The deck closes a one-metre unmanned boat and carries everything that is worked from above. Datum: x forward from the transom, y to port, z up from the keel, in mm.
- Hull: its lip stands 3.5 inside the deck's outer edge line (1,040 long, 540 wide) and ends at z 182; adhesive gap 1.5.
- Openings: canister well 195 x 350 at x 407.5; service plate 148 x 335 at x 146; hatchway x 657 to 870, whose lid seals on a level rim at z 280.
- Two handles, M6 bolts at (322.5, ±240, 245) and (587, ±235, 255), with finger room inboard of y 244.
- Level seats at z 256.5, y ±221, for M20 plugs (x 86) and M16 antennas (x 126).
- M19 fittings at x 244, y ±221; M16 gland at (308, 198).
- A side light on each bow shoulder, near x 818.
- Carries 290 N by the handles; sun, rain, spray.
- 150 a year.

A shell this large, at 150 a year, suits sheet forming: one hollow tool and no moulding press. ASA keeps its colour and toughness in sunlight. The wall is 2 mm, so stiffness has to come from shape: a skirt, sloping sides and a raised rim round the hatchway.

The skirt reaches down to z 164, which laps the hull's lip by 18 mm and leaves the 1.5 mm for adhesive. It has 1.2 degrees of draft, and the hand recesses have 3, so the shell leaves its tool. Every formed edge is rounded, because sheet thins and tears over sharp ones.

The fore deck is level; from x 625 the deck falls aft at 2.4 degrees and sheds water. Small raised pads therefore give plugs and antennas a level seat. The hatchway's rim stands 7 mm over the deck, so running water passes round it. The end walls of the recesses are splayed by 38 degrees and take the handle bolts. The three openings and the lamp windows are routed afterwards, and the round holes drilled in a jig.

The part in build123d (millimetres):

```python
"""Deck."""

import math
from collections import namedtuple
from functools import cache
from build123d import *

SIDES = (1, -1)  # port, starboard
CLEAR = {3: 3.4, 4: 4.5, 5: 5.5, 6: 6.6}  # ISO 273 medium
WALL, DRAFT, TRIM = 2, 1.2, 4  # TRIM: how far a mould stands past its shell's rim
RAIL_Z = 164
RAIL_HEIGHT = 21
SHEER_Z = RAIL_Z + RAIL_HEIGHT
LIP_INSET = WALL + 1.5
SKIRT_AFT, SKIRT_BOW, SHOULDER_R = -LIP_INSET, 1037, 6
SHEER_START, SHEER_HEADING, SHEER_STRAIGHT, SHEER_LAND = 264.3, 0.7, 451, 8
SHEER_ARCS = ((2900, 4.7), (630, 11), (240, 25), (390, 17))  # radius, degrees
STEM = SKIRT_BOW - LIP_INSET
EDGE_R = 4.5
DECK_Z, DECK_LEVEL, DECK_SLOPE, DECK_AFT, DECK_DROOP, DECK_NOSE = 273, 625, 2.4, 52, 902, (930, 267)
SHOULDER_Z = 276
SHOULDER = ((-12, 248), (150, 251), (305, 252), (450, 250), (593, 245), (689, 234), (762, 213), (820, 180), (864, 143), (890, 109), (908, 72), (918, 36), (922, 6))
RECESS_AFT, RECESS_FORE, RECESS_Y, RECESS_FLOOR, RECESS_SPLAY, RECESS_DRAFT, RECESS_R = 343, 570, 218, 196, 38, 3, 12
HANDLE_BOLT_DROP = 16
HANDLE_BOLT_Y = (240, 235)
PLATE_X = 146
PLATE_LENGTH = 148
PLATE_WIDTH = 335
PLATE_R = 14
PLATE_GAP = 0.6
FITTING_Y, PLUG_X, ANTENNA_X, BUTTON_X, PAD_Z, PAD_R = 221, 86, 126, 244, 256.5, 18
PLUG_THREAD, ANTENNA_THREAD, BUTTON_THREAD, FILL_THREAD = 20, 16, 19, 16
FILL_X = 308
FILL_Y = 198
LIGHT_TIPS = ((762, 215), (866, 146))
LIGHT_R = 275
LIGHT_FLOOR = 262
LIGHT_INSET = 9
LIGHT_SPREAD = 8.5
LIGHT_WINDOW_R, LIGHT_WINDOW_WIDTH, LIGHT_WINDOW_SPREAD = 274.5, 7, 8  # the slot in the deck's shoulder behind a lens
WELL_X = 407.5
WELL_LENGTH = 195
WELL_WIDTH = 350
WELL_R = 14
HATCH_AFT = 637
HATCH_FORE = 890
HATCH_R = 26
HATCH_CORNER, HATCH_WIDEST, HATCH_BULGE, HATCH_NOSE = 172, (704, 211), (806, 166), 58
COAMING_TOP, COAMING_FOOT, COAMING_LEAN, OPENING_INSET = 280, 4, 28, 20


def tan(degrees):
    return math.tan(math.radians(degrees))


def sin(degrees):
    return math.sin(math.radians(degrees))


def cos(degrees):
    return math.cos(math.radians(degrees))


def mitre(first, second, wall):
    """How a crease between two faces with these inward normals moves when both go in by wall."""
    return (first + second) * (wall / (1 + first.dot(second)))


def outline(corners, plane=Plane.XY):
    """A face through corners (x, y) or (x, y, radius); a negative radius is a chamfer."""
    with BuildSketch(plane) as sketch:
        Polygon(*[corner[:2] for corner in corners], align=None)
        for x, y, radius in (corner for corner in corners if len(corner) == 3):
            (fillet if radius > 0 else chamfer)(sketch.vertices().sort_by_distance((x, y, 0))[0], abs(radius))
    return sketch.sketch


def rounded_rectangle(length, width, radius, out=0):
    with BuildSketch() as sketch:
        RectangleRounded(length + 2 * out, width + 2 * out, radius + out)
    return sketch.sketch


def half_section(profile):
    """The face that a turned piece is revolved from; profile lists (diameter, z) or (diameter, z, radius)."""
    return outline([(d / 2, *rest) for d, *rest in profile], Plane.XZ)


Drilling = namedtuple("Drilling", "at along d depth tap tap_depth sink", defaults=(0, 0, 0))  # depth: of the full diameter


def drill_shapes(holes):
    """What the drills, taps and countersinks take out."""
    shapes = []
    for hole in holes:
        wide = hole.tap or hole.d
        profile = [(0, -1), (0, hole.depth + 0.3 * hole.d), (hole.d, hole.depth)]
        if hole.tap:
            profile += [(hole.d, hole.tap_depth), (hole.tap, hole.tap_depth)]
        profile += [(wide, (hole.sink - wide) / 2), (hole.sink + 2, -1)] if hole.sink else [(wide, -1)]
        shapes.append(Solid.revolve(half_section(profile).face(), 360, Axis.Z).moved(facing(hole.at, hole.along)))
    return shapes


def polar(radius, degrees, z=0):
    return Vector(radius * cos(degrees), radius * sin(degrees), z)


def grown(face, amount):
    """A flat face with its outline moved out by amount."""
    face = face.faces()[0]
    return Face(face.outer_wire().offset_2d(amount)) if amount else face


def creases(shape, least, where):
    """The edges at which two faces meet at more than least degrees; where picks them by their middles."""
    seen, found = {}, []
    for face in shape.faces():
        for edge in face.edges():
            if edge in seen and where(middle := edge @ 0.5) and seen[edge].normal_at(middle).get_angle(face.normal_at(middle)) > least:
                found.append(edge)
            seen[edge] = face
    return found


def shell_between(outside, room, rim):
    """The wall between a body and the room inside it, open at the plane rim, whose z points into the room."""
    skins, mouths = [], []
    for body in (outside, room):
        faces = body.solid().split(rim).faces()
        mouths.append(next(f for f in faces if f.geom_type == GeomType.PLANE and f.is_coplanar(rim)))
        skins += [f for f in faces if f != mouths[-1]]
    return Solid(Shell([*skins, Face(mouths[0].outer_wire(), [mouths[1].outer_wire()])]))


def facing(point, way, across=None):
    """The place of a piece whose z axis points along way."""
    return Plane(Vector(point), x_dir=across, z_dir=Vector(way)).location


def deck_z(x):
    return DECK_Z - max(DECK_LEVEL - x, 0) * tan(DECK_SLOPE)


def on_deck(x, y=0, lift=0):
    """A place on the sloping part of the deck."""
    return Pos(x, y, deck_z(x)) * Rot(0, -DECK_SLOPE, 0) * Pos(0, 0, lift)


def mouth(place, depth, d, lift=0):
    """A plain hole that goes down the z axis of a place."""
    return Drilling(tuple((place * Pos(0, 0, lift)).position), tuple(-Plane(place).z_dir), d, depth)


@cache
def sheer(inset=0):
    """The port edge of the deck's skirt in plan, moved in by inset; it runs on past both ends."""
    way = Vector(cos(SHEER_HEADING), sin(SHEER_HEADING))
    start = Vector(SKIRT_AFT, SHEER_START - inset)
    with BuildLine() as line:
        edge = Line(start - way * 10, start + way * SHEER_STRAIGHT)
        for arc in SHEER_ARCS:
            edge = JernArc(edge @ 1, edge % 1, arc[0] - inset, -arc[1])
            edge = Line(edge @ 1, edge @ 1 + (edge % 1) * (SHEER_LAND if arc != SHEER_ARCS[-1] else 105))
    return line.wire()


def deck_profile(wall):
    """The deck seen from the side: skirt, raked stern, rising deck, level fore deck and bow facet."""
    lean = RAIL_HEIGHT * tan(DRAFT)
    skin = outline([(SKIRT_AFT - lean, RAIL_Z - RAIL_HEIGHT), (SKIRT_BOW + lean, RAIL_Z - RAIL_HEIGHT), (SKIRT_BOW - lean, SHEER_Z, 8), (*DECK_NOSE, 8), (DECK_DROOP, DECK_Z, 100), (DECK_LEVEL, DECK_Z, 300), (DECK_AFT, deck_z(DECK_AFT), 8), (SKIRT_AFT + lean, SHEER_Z, 8)], Plane.XZ)
    return grown(skin, -wall)


@cache
def shoulders(wall):
    """The deck's skirt and its sloping sides, ruled from the sheer up to the shoulder line."""
    with BuildLine():
        shoulder = Spline(*[(x, y, SHOULDER_Z) for x, y in SHOULDER])
    spots = [k / 60 for k in range(61)]
    foot, knee, top = [], [], []
    for t in spots:
        skirt = (sheer() % t).cross(Vector(0, 0, 1))
        upward = Vector(0, 0, 1) + skirt * tan(DRAFT)
        low, high = sheer() @ t + Vector(0, 0, RAIL_Z) + upward * RAIL_HEIGHT, shoulder @ t
        rise = high - low
        slope = (sheer() % t).cross(rise).normalized()
        crown = (shoulder % t).cross(rise).normalized() * wall
        foot.append(low + skirt * wall - upward * (RAIL_HEIGHT + TRIM + wall))
        knee.append(low + mitre(skirt, slope, wall))
        top.append(high + crown - rise * (crown.Z / rise.Z))
    wires = []
    for points in (foot, knee, top):
        port = Edge.make_spline(points, parameters=spots)
        starboard = port.mirror(Plane.XZ)
        wires.append(Wire([port, Edge.make_line(port @ 1, starboard @ 1), starboard, Edge.make_line(starboard @ 0, port @ 0)]))
    body = Solid.make_loft(wires, ruled=True)
    return body.fillet(8 - wall, [e for e in body.edges() if abs(e.center().Z - SHEER_Z) < 5 and e.length > STEM / 2])


@cache
def deck_form(wall):
    """The deck's plain outer form; with wall, the room inside it."""
    with BuildPart() as part:
        add(shoulders(wall))
        extrude(deck_profile(wall), 300, both=True, mode=Mode.INTERSECT)
        fillet(creases(part.part, 3, lambda p: p.Z > RAIL_Z and abs(p.Y) > 1), SHOULDER_R - wall)
    return part.part


@cache
def handle_recess(wall):
    """The port hand recess, open upward and outboard."""
    floor, out = Plane.XY.offset(RECESS_FLOOR - wall), wall * tan(45 - RECESS_DRAFT / 2)
    back, along = RECESS_Y - out, out * tan(45 - RECESS_SPLAY / 2)
    mouth = RECESS_Y + 70
    splay = (mouth - back) * tan(RECESS_SPLAY)
    corners = [(RECESS_AFT - along, back, RECESS_R + 8 + out), (RECESS_FORE + along, back, RECESS_R + 8 + out), (RECESS_FORE + along + splay, mouth), (RECESS_AFT - along - splay, mouth)]
    with BuildPart() as part:
        extrude(outline(corners, floor), 90, dir=(0, 0, 1))
        draft([f for f in part.faces() if abs(f.normal_at().Z) < 0.1], floor, -RECESS_DRAFT)
        fillet([e for e in part.edges().group_by(Axis.Z)[0] if e.center().Y < mouth - 5], RECESS_R + wall)
    return part.part


@cache
def hatch_outline(inset):
    with BuildSketch() as sketch:
        with BuildLine():
            Polyline((HATCH_AFT, 0), (HATCH_AFT, HATCH_CORNER), HATCH_WIDEST)
            ThreePointArc(HATCH_WIDEST, HATCH_BULGE, (HATCH_FORE, HATCH_NOSE))
            Polyline((HATCH_FORE, HATCH_NOSE), (HATCH_FORE, 0), (HATCH_AFT, 0))
        make_face()
        mirror(about=Plane.XZ)
        fillet([v for v in sketch.vertices() if abs(v.Y) > 1], HATCH_R)
    return grown(sketch.sketch, -inset)


def coaming(wall):
    """The raised rim under the hatch."""
    foot = Plane.XY.offset(DECK_Z - 4)
    with BuildPart() as part:
        extrude(foot * hatch_outline(COAMING_FOOT - 4 * tan(COAMING_LEAN) + wall / cos(COAMING_LEAN)), COAMING_TOP - wall - foot.origin.Z, dir=(0, 0, 1), taper=COAMING_LEAN)
        fillet(part.edges().group_by(Axis.Z)[-1], EDGE_R - wall)
    return part.part


def antenna_pad(wall):
    """The level pad under the port antenna and plug."""
    with BuildPart() as part:
        with BuildSketch(Plane.XY.offset(PAD_Z - wall - 9)):
            with Locations(((PLUG_X + ANTENNA_X) / 2, FITTING_Y)):
                SlotCenterToCenter(ANTENNA_X - PLUG_X, 2 * (PAD_R + 9 - wall * tan(22.5)))
        extrude(amount=9, taper=45)
        fillet(part.edges().group_by(Axis.Z)[-1], EDGE_R - 1 - wall)
    return part.part


@cache
def deck_body(wall):
    """The deck as a solid; with wall, the room inside it."""
    with BuildPart() as part:
        add([deck_form(wall), coaming(wall), antenna_pad(wall), antenna_pad(wall).mirror(Plane.XZ)])
        fillet(creases(part.part, 20, lambda p: abs(p.Z + wall - deck_z(p.X)) < 0.3), 3 + wall)
        add([handle_recess(wall), handle_recess(wall).mirror(Plane.XZ)], mode=Mode.SUBTRACT)
        fillet(creases(part.part, 20, lambda p: p.Z > SHEER_Z and abs(p.Y) > RECESS_Y - 20 and FILL_X - 20 < p.X < DECK_LEVEL), EDGE_R - wall)
    return part.part


def light_place():
    """The centre of the arc that the port light lies on, with x toward the light's middle; and half of its chord."""
    aft, fore = (Vector(*tip) for tip in LIGHT_TIPS)
    out, half = Vector(0, 0, 1).cross(fore - aft).normalized(), (fore - aft).length / 2
    return facing((aft + fore) / 2 - out * math.sqrt(LIGHT_R**2 - half**2), (0, 0, 1), out), half


def light_places():
    """The same place for both lights, port first."""
    port = light_place()[0]
    return [Pos(port.position.X, side * port.position.Y) * Rot(0, 0, side * port.orientation.Z) for side in SIDES]


def light_spots(angles):
    """Points in plan along both lights, port first."""
    spots = [(light_place()[0] * Pos(polar(LIGHT_R - LIGHT_INSET, angle))).position for angle in angles]
    return [(spot.X, side * spot.Y) for side in SIDES for spot in spots]


def light_windows():
    """The slots that the lamps shine through, in plan."""
    with BuildSketch() as sketch:
        with BuildLine():
            arc = CenterArc((0, 0), LIGHT_WINDOW_R, -LIGHT_WINDOW_SPREAD, 2 * LIGHT_WINDOW_SPREAD)
        SlotArc(arc, LIGHT_WINDOW_WIDTH)
    return [place * sketch.sketch for place in light_places()]


def handle_bolt_places(side):
    """Where a handle's two bolts pass the end walls of its recess; z points into the boat."""
    places = []
    for corner, end, y in zip((RECESS_AFT, RECESS_FORE), (-1, 1), HANDLE_BOLT_Y):
        z = deck_z(corner) - HANDLE_BOLT_DROP
        x = corner + end * ((y - RECESS_Y) * tan(RECESS_SPLAY) + (z - RECESS_FLOOR) * tan(RECESS_DRAFT) / cos(RECESS_SPLAY))
        places.append(facing((x, side * y, z), (end * cos(RECESS_SPLAY), -side * sin(RECESS_SPLAY), -tan(RECESS_DRAFT))))
    return places


def deck_openings():
    """The well, the aft opening and the hatchway, in plan."""
    return [
        Pos(WELL_X, 0) * rounded_rectangle(WELL_LENGTH, WELL_WIDTH, WELL_R),
        Pos(PLATE_X, 0) * rounded_rectangle(PLATE_LENGTH, PLATE_WIDTH, PLATE_R, PLATE_GAP),
        hatch_outline(OPENING_INSET),
    ]


def deck_holes():
    holes = [Drilling((x, side * FITTING_Y, PAD_Z), (0, 0, -1), thread + 0.5, 4) for side in SIDES for x, thread in ((PLUG_X, PLUG_THREAD), (ANTENNA_X, ANTENNA_THREAD))]
    holes += [mouth(on_deck(BUTTON_X, side * FITTING_Y), 4, BUTTON_THREAD + 0.5) for side in SIDES] + [mouth(on_deck(FILL_X, FILL_Y), 4, FILL_THREAD + 0.5)]
    holes += [Drilling((x, y, DECK_Z), (0, 0, -1), CLEAR[3], 3) for x, y in light_spots((-LIGHT_SPREAD, LIGHT_SPREAD))]
    return holes + [mouth(place, 3, CLEAR[6], WALL) for side in SIDES for place in handle_bolt_places(side)]


with BuildPart() as part:
    add(shell_between(deck_body(0), deck_body(WALL), Plane.XY.offset(RAIL_Z)))
    extrude([Pos(0, 0, COAMING_TOP + 1) * opening.face() for opening in deck_openings()], 45, dir=(0, 0, -1), mode=Mode.SUBTRACT)
    extrude([Pos(0, 0, LIGHT_FLOOR - 2) * slot.face() for slot in light_windows()], DECK_Z - LIGHT_FLOOR + 3, dir=(0, 0, 1), mode=Mode.SUBTRACT)
    add(drill_shapes(deck_holes()), mode=Mode.SUBTRACT)

result = part.part
```
